Along the front of a desktop machine's base, a 1.2 mm sheet lip stands in front of a 1.9 mm floor tray, and this piece ties the two together between side walls 417 mm apart. Taking the lip's inner face, the tray's top and the middle of the width as datums, the lip has M3 clearance holes at x 0 and ±186 mm, 4.8 mm above the tray, and the tray has them at x ±60 and ±170 mm, 4.8 mm behind the lip. People lift the machine by this edge, which puts about 70 N through the joint; 300 pieces are needed a year, for dry indoor use.

Both rows of holes lie 4.8 mm from the corner, which is the middle of a 9.525 mm (3/8 inch) square bar. I use that size in 6061, sawn to 400 mm, so there is 8 mm or more free at each end. No face needs milling; the bar is only drilled and tapped in a jig.

A bent angle would also do the job, but it would need a bend and seven pressed nuts. Here the threads are in the bar itself and run right through, so there are no blind holes to clear of chips. An M3 x 6 screw through the lip still has 4.8 mm in the bar, and an M3 x 8 through the tray has 6.1 mm. The two rows cross at right angles, and their nearest holes are 16 mm apart along the bar, so they never meet.

The part in build123d (millimetres):

```python
"""Front sill. The origin is the middle of the bar, 4.76 mm behind the lip's inner face and 4.76 mm above the tray's top; the lip is on the -y side."""

from typing import NamedTuple
from build123d import *

UP = (0, 0, 1)
BACK = (0, 1, 0)
ON = (Align.CENTER, Align.CENTER, Align.MIN)
PITCH = {2: 0.4, 3: 0.5, 4: 0.7, 5: 0.8, 8: 1.25}  # ISO metric coarse


class Holes(NamedTuple):
    """Like holes: their mouths, the way in, diameter and depth; a tapped hole's depth is that of its thread."""
    at: list
    into: tuple
    d: float
    depth: float
    tapped: bool = False
    blind: bool = False
    reamed: bool = False
    seat: tuple = ()  # counterbore: diameter, depth
    sink: float = 0  # countersink diameter


SILL, SILL_L, LIP_SCREWS_X, SILL_SCREWS_X = 9.525, 400, (-186, 0, 186), (-170, -60, 60, 170)
SILL_HOLES = [Holes([(x, -SILL / 2, 0) for x in LIP_SCREWS_X], BACK, 3, SILL, tapped=True),
              Holes([(x, 0, -SILL / 2) for x in SILL_SCREWS_X], UP, 3, SILL, tapped=True)]


def at(point, axis=UP, x=None):
    """A place whose z runs along axis."""
    return Location(Plane(origin=point, x_dir=x, z_dir=axis))


def drill(table):
    """Cuts a table of holes into the part being built."""
    for h in table:
        with Locations(*[at(p, h.into) for p in h.at]):
            with Locations((0, 0, -0.5)):
                Cylinder(h.d / 2, h.depth + (0.5 if h.blind else 1.1), align=ON, mode=Mode.SUBTRACT)
            if h.blind:
                r, deep = ((h.d - PITCH[h.d]) / 2, h.depth + 3 * PITCH[h.d]) if h.tapped else (h.d / 2, h.depth)
                Cylinder(r, deep, align=ON, mode=Mode.SUBTRACT)
                with Locations((0, 0, deep)):
                    Cone(r, 0, 0.6 * r, align=ON, mode=Mode.SUBTRACT)
            if h.seat:
                Cylinder(h.seat[0] / 2, h.seat[1], align=ON, mode=Mode.SUBTRACT)
            if h.sink:
                Cone(h.sink / 2, 0, h.sink / 2, align=ON, mode=Mode.SUBTRACT)


with BuildPart() as sill:
    Box(SILL_L, SILL, SILL)
    drill(SILL_HOLES)

result = sill.part
```
